This is the front half of a spring clip that holds a small lamp on a screen's edge; it rocks on a 5 mm rivet along X through the origin, with the handle toward +Y, the jaw toward -Y and the outer side toward +Z, and the other half's ears, 24.3 mm wide overall, turn inside its own. A rubber pad with a pocket 73.7 mm wide stretches over the jaw from Y = -52 to -25 with the pocket's outer side at Z = 18, a lamp joint stands on the plane Z = 19.2 at Y = 14, held from inside by a 6.35 mm screw and keyed by two 3.5 mm pips at Y = 6 and 22, and a 2.5 mm spring leg presses outward on the handle's centreline at Z = 18. The spring's moment reaches 1.9 N m, the lamp joint can add 2.0 N m about X, use is indoors, and 100,000 are needed a year.

A flat strip 27.5 mm wide and 1.2 mm thick has a section modulus of 6.6 mm³, so 1.9 N m would put nearly 290 MPa in it, more than soft drawing steel bears. I therefore draw the lever from 1.2 mm DC01 as a channel with sides 8 mm deep, which run down into ears round the pivot.

A bead 1.2 mm high along the web does three jobs: it stiffens the web, brings it up to the lamp joint's plane, and makes a trough inside for the spring leg. The jaw spreads to a flat plate 74.5 mm wide, 0.8 mm over the pocket, so the rubber grips it and hooks behind its shoulders.

Outer edges have a radius of 3.6 mm for the draw. The holes, 5.3 mm for the rivet, 6.8 mm for the screw and 3.7 mm for the pips, are pierced after forming so that they stay in line. A black coat protects the steel.

The model, in CadQuery:

```python
"""Front lever."""

from math import dist, radians, tan
import cadquery as cq

PIPS = [(0, -8), (0, 8)]
SHEET, EDGE_R, WEB_Z, FLANGE = 1.2, 3.6, 18, 8
LEVER_W, TIP_W, TIP_Y, TAPER_Y = 27.5, 23, 49.5, 8
PLATE_W, SHOULDER_Y, SHOULDER_R, JAW_Y, JAW_R, NECK_R = 74.5, -25, 5, -52, 2, 11
NECK_FLANGE = 2.4  # the flange fades along the neck, and stays behind the rubber
EAR_R, MOUNT_Y = 8, 14
PIVOT_HOLE, MOUNT_HOLE, PIP_HOLE = 5.3, 6.8, 3.7
BEAD_H, BEAD_SLOPE, BEAD_W, BEAD_TIP_W, BEAD_Y, BEAD_TIP_Y = 1.2, 30, 18.5, 14.5, -22, 44


def symmetric(*side, inset=0):
    """An outline mirrored about Y, from the (x, y, corner radius) of one side."""
    points = [(x, y) for x, y, _ in side] + [(-x, y) for x, y, _ in reversed(side)]
    outline = cq.Wire.makePolygon([cq.Vector(x, y, 0) for x, y in points], close=True)
    for x, y, radius in side:
        if radius:
            corners = [v for v in outline.Vertices() if dist((abs(v.X), v.Y), (x, y)) < 1e-3]
            outline = outline.fillet2D(radius, corners)
    return outline.offset2D(-inset)[0] if inset else outline


def channel_plan(inset):
    """The line along which a lever's sides fold down: round the handle, and out along the shoulders."""
    far_x, far_y = PLATE_W / 2 + 8, JAW_Y - 8
    return symmetric((far_x, far_y, 0), (far_x, SHOULDER_Y + 5, 0), (LEVER_W / 2, SHOULDER_Y - 3.5, NECK_R),
                     (LEVER_W / 2, TAPER_Y, 100), (TIP_W / 2, TIP_Y, TIP_W / 2), inset=inset)


def lever_form(under):
    """The solid below a lever's outer face, or below a face that lies so far under it."""
    form = (
        cq.Workplane("XY")
        .add(channel_plan(under))
        .toPending()
        .extrude(under - 2 * WEB_Z)
        .faces(">Z")
        .edges()
        .fillet(EDGE_R - under)
    )
    # stiffening bead
    bead_plan = symmetric((BEAD_W / 2, BEAD_Y, BEAD_W / 2 - 0.8), (BEAD_TIP_W / 2, BEAD_TIP_Y, BEAD_TIP_W / 2 - 0.3),
                          inset=under * tan(radians(BEAD_SLOPE / 2)))
    bead = cq.Workplane("XY").add(bead_plan).toPending().extrude(BEAD_H, taper=90 - BEAD_SLOPE)
    form = form.union(bead)

    # the edges where the bead rises from the face
    floor = form.faces("|Z").faces(">Z[1]").val()
    roots = [edge for wire in floor.innerWires() for edge in wire.Edges()]
    form = form.newObject(roots).fillet(1.5 + under)
    form = form.faces(">Z").edges().fillet(3 - under)
    return form.translate((0, 0, WEB_Z - under))


rim_z, neck_z, neck_x = WEB_Z - FLANGE, WEB_Z - NECK_FLANGE, LEVER_W / 2 + 1

# flanges and ears
side = (
    cq.Sketch()
    .polygon([(JAW_Y, neck_z), (SHOULDER_Y + 1, neck_z), (-EAR_R - 2, rim_z + 1), (-EAR_R + 1, -EAR_R),
              (EAR_R - 3.5, -EAR_R), (EAR_R + 7, rim_z), (TIP_Y + 1, rim_z), (TIP_Y + 1, WEB_Z + 5),
              (JAW_Y, WEB_Z + 5), (JAW_Y, neck_z)])
    .vertices(cq.selectors.BoxSelector((SHOULDER_Y, 0, -1), (TIP_Y, WEB_Z, 1)))
    .fillet(4)
    .reset()
    .vertices("<Y")
    .fillet(EAR_R - 0.5)
    .reset()
)
flanges = cq.Workplane("YZ").placeSketch(side).extrude(PLATE_W, both=True)

# jaw plate
plate_plan = symmetric((PLATE_W / 2, JAW_Y, JAW_R), (PLATE_W / 2, SHOULDER_Y, SHOULDER_R),
                       (neck_x, SHOULDER_Y, NECK_R), (neck_x, TIP_Y + 1, 0))
plate = cq.Workplane("XY").add(plate_plan).toPending().extrude(2 * WEB_Z, both=True)

pivot = cq.Workplane("YZ").circle(PIVOT_HOLE / 2).extrude(PLATE_W, both=True)
mount = (
    cq.Workplane("XY", origin=(0, MOUNT_Y, 0))
    .circle(MOUNT_HOLE / 2)
    .pushPoints(PIPS)
    .circle(PIP_HOLE / 2)
    .extrude(2 * WEB_Z)
)

result = (
    lever_form(0)
    .cut(lever_form(SHEET))
    .intersect(flanges)
    .intersect(plate)
    .cut(pivot)
    .cut(mount)
)
```
